- Links the servo crank of a folding camera mast to the lowest crossing of its scissor links.
- Datum: the pin at the crank's tip. The other pin is 112 mm away, and both axes are parallel.
- Crank pin: a 5 mm shoulder, fixed in the crank, on which this part swings.
- Crossing pin: a 5 mm shoulder with an M4 end 3 mm long. It has to be held firmly by this part while two scissor links turn on it.
- Thrust washers, 14 mm in diameter, lie against both faces at the crank pin, and against one face at the crossing.
- The crank is 65 mm long, and the servo peaks at 7.5 N m: about 120 N along the part, pushing or pulling.
- Play here is felt as sway at the camera.
- Five a year.

A two-pin link under 120 N can be a flat strip: 125 x 15 x 3 mm, laser-cut. The 15 mm width gives the 14 mm washers nearly their full face to run on.

Pushing is the harder case, since a thin strip could buckle sideways. With I = 15 x 3³ / 12 = 34 mm⁴ over 112 mm, the buckling load is about 1.9 kN, some fifteen times the push.

The two ends differ. At the crank the hole is reamed to 5 mm, a close running fit, because any slack there is magnified at the camera. At the crossing it is tapped M4, so the pin screws into the strip and needs no nut, for which its 3 mm end would be too short anyway. That thread has only 3 mm, about four turns, to hold in. This is why the strip is 7075 and not a softer sheet. The pin goes in with medium threadlocker, as the two links that turn on it would otherwise work it loose.

CAD program (CadQuery, mm):

```python
"""Coupler."""

import cadquery as cq

LINK_W = 15
LINK_T = 3
PIN_D = 5
COUPLER = 112

length = COUPLER

strip = (
    cq.Workplane("XY", origin=(length / 2, 0, 0))
    .box(length + LINK_W - 2, LINK_W, LINK_T, centered=(True, True, False))
    .edges("|Z")
    .fillet(4)
)

# A pin turns in a reamed hole and is screwed into a tapped one; threads stand at their major diameter.
strip = (
    strip.faces(">Z")
    .workplane(origin=(0, 0, LINK_T))
    .pushPoints([(0, 0)])
    .hole(PIN_D)
    .pushPoints([(COUPLER, 0)])
    .hole(PIN_D - 1)
)

result = strip
```
